- The free upper end of a ball screw turns inside a hollow steel rod. This piece keeps the end from whipping against the rod.
- Screw end: 25 mm across and 20 mm long, above a shoulder whose flat face ends at 30 mm diameter. A circlip, up to 30 mm across its ring, sits in a groove that starts 15.1 mm above the shoulder. Its two lugs, side by side, reach 16.4 mm from the axis.
- Rod bore: 40 mm, as drawn, not machined.
- The screw turns at up to 1,000 rpm while the rod slides past at 167 mm/s. There is no oil here beyond traces of grease.
- The rod is closed at its top, so the air above this piece has to get past it on every stroke.
- The side load is small: only the screw's own unbalance.
- 120 a year.

At 1,000 rpm the outside rubs at about 2 m/s, nearly dry, on an unmachined bore. Acetal stands that without scoring the steel, and it turns easily from bar.

The length is 15 mm, which fills the space between shoulder and circlip. The bore is 25.05 mm, to slip onto the screw. Outside it measures 39.6 mm: the 0.4 mm of play lets it pass the drawn bore's errors, and it only has to catch the screw, not guide it closely. Chamfers of 1 mm lead it in.

A sliding rod moves 1,257 mm² × 167 mm/s = 0.21 litres of air a second. Four 3 mm holes let it through at about 7 m/s, even if the gap outside is choked with grease. They lie on a 33 mm circle, so they open just outside the circlip's ring and the screw's shoulder. If the circlip turns in its groove, its lugs can cover a little under half of one hole; the air then passes at about 8 m/s, which does no harm.

The part in build123d (millimetres):

```python
"""Tip sleeve."""

from collections import namedtuple
from math import cos, radians, sin
from build123d import *

PLAY = 0.05  # running and pilot fits
LOOSE = 0.4  # pilots in laser-cut holes and drawn tube
Bearings = namedtuple("Bearings", "bore outer high cone race small large rib_d rib seal_d seal_w nut_d nut_h")
THRUST_SET = Bearings(25, 52, 16.25, 15, 13, 41, 47.4, 45, 4.5, 35, 7, 38, 10.5)  # 30205 on the screws
JOURNAL_D = THRUST_SET.bore
ROD_BORE = 40
SLEEVE_L = 15
SLEEVE_VENT_PCD = 33


def ring(pcd, angles, x=0, y=0):
    return [(x + pcd / 2 * cos(radians(a)), y + pcd / 2 * sin(radians(a))) for a in angles]


DIAGONALS = (45, 135, 225, 315)


def bevelled(outline):
    """A turned outline of (diameter, z) or (diameter, z, chamfer) corners, with its chamfers cut."""
    points = []
    for k, (d, z, *cut) in enumerate(outline):
        for other in (outline[k - 1], outline[(k + 1) % len(outline)]) if cut else ():
            step = Vector((other[0] - d) / 2, other[1] - z).normalized() * cut[0]
            points.append((d + 2 * step.X, z + step.Y))
        if not cut:
            points.append((d, z))
    return points


def half_section(outline):
    return Face(Wire.make_polygon([(d / 2, 0, z) for d, z in bevelled(outline)]))


TIP_SLEEVE = [(JOURNAL_D + PLAY, 0, 0.8), (ROD_BORE - LOOSE, 0, 1), (ROD_BORE - LOOSE, SLEEVE_L, 1), (JOURNAL_D + PLAY, SLEEVE_L, 0.5)]

with BuildPart() as sleeve:
    revolve(half_section(TIP_SLEEVE), Axis.Z)
    with Locations(*ring(SLEEVE_VENT_PCD, DIAGONALS)):  # let the air in the rod pass
        Hole(3 / 2)

result = sleeve.part
```
